- Centres the upper end of a suspension spring under the head of its guide rod, in an indoor robot's wheel suspension.
- Spring: 27 mm outside, 2.2 mm wire, closed ends. It presses with 61 N at rest and about 85 N when the wheel is fully up; its lower end tilts by up to 5 degrees.
- Rod: M8 hexagon bolt, 13 mm across flats, on the spring's axis. Its head bears on the seat.
- Between the bolt head and the end of the spring there is at most 5 mm; beyond that the bolt no longer reaches through its plate.
- 120 a year.

This is a round part with a bore and one step, so I turn it from 6061 aluminium bar, part it off and face the back.

The spring measures 27 - 2 x 2.2 = 22.6 mm inside. A 22 mm spigot fits it with 0.3 mm of play all round, and its end is chamfered so that the coil finds it. The spigot is 6 mm long, which reaches past the first two turns of wire (4.4 mm), so the spring can't climb off as its other end tilts.

The flange is 29 mm across and carries the whole coil. At 4 mm thick it leaves 1 mm of the bolt's reach in hand. The bore is 8.2 mm. The fillet under an M8 head is up to 9.2 mm across; it would ride on a sharp edge there and hold the head 0.1 to 0.3 mm off, so that it couldn't lie flat. That edge therefore has a chamfer of 0.6 mm at 45 degrees, 9.4 mm across at the face; I cut it when I face the back. The head's bearing face is at least 11.6 mm across, so the pressure is 85 N on about 36 mm², roughly 2.3 MPa, and aluminium needs no washer.

The part in FreeCAD (millimetres):

```python
"""Spring seat."""

import FreeCAD as App
import Part
from FreeCAD import Vector

SPRING_D = 27
SPRING_WIRE = 2.2
ROD_D = 8
SEAT_FLANGE = 4
SEAT_SPIGOT = 6
HEAD_CHAMFER = 0.6  # clears the fillet under the bolt's head


def seat_profile():
    """r, z from the flange down the spigot; the spring bears at z = 0."""
    rim, spigot = SPRING_D / 2 + 1, SPRING_D / 2 - SPRING_WIRE - 0.3
    return [(rim, SEAT_FLANGE), (rim, 0), (spigot, 0), (spigot, 0.5 - SEAT_SPIGOT), (spigot - 0.5, -SEAT_SPIGOT)]


bore = ROD_D / 2 + 0.1
profile = [(bore, SEAT_FLANGE - HEAD_CHAMFER), (bore + HEAD_CHAMFER, SEAT_FLANGE), *seat_profile(), (bore, -SEAT_SPIGOT)]

points = [Vector(r, 0, z) for r, z in profile]
face = Part.Face(Part.makePolygon(points + points[:1]))

result = face.revolve(Vector(0, 0, 0), Vector(0, 0, 1), 360)
Part.show(result)
```
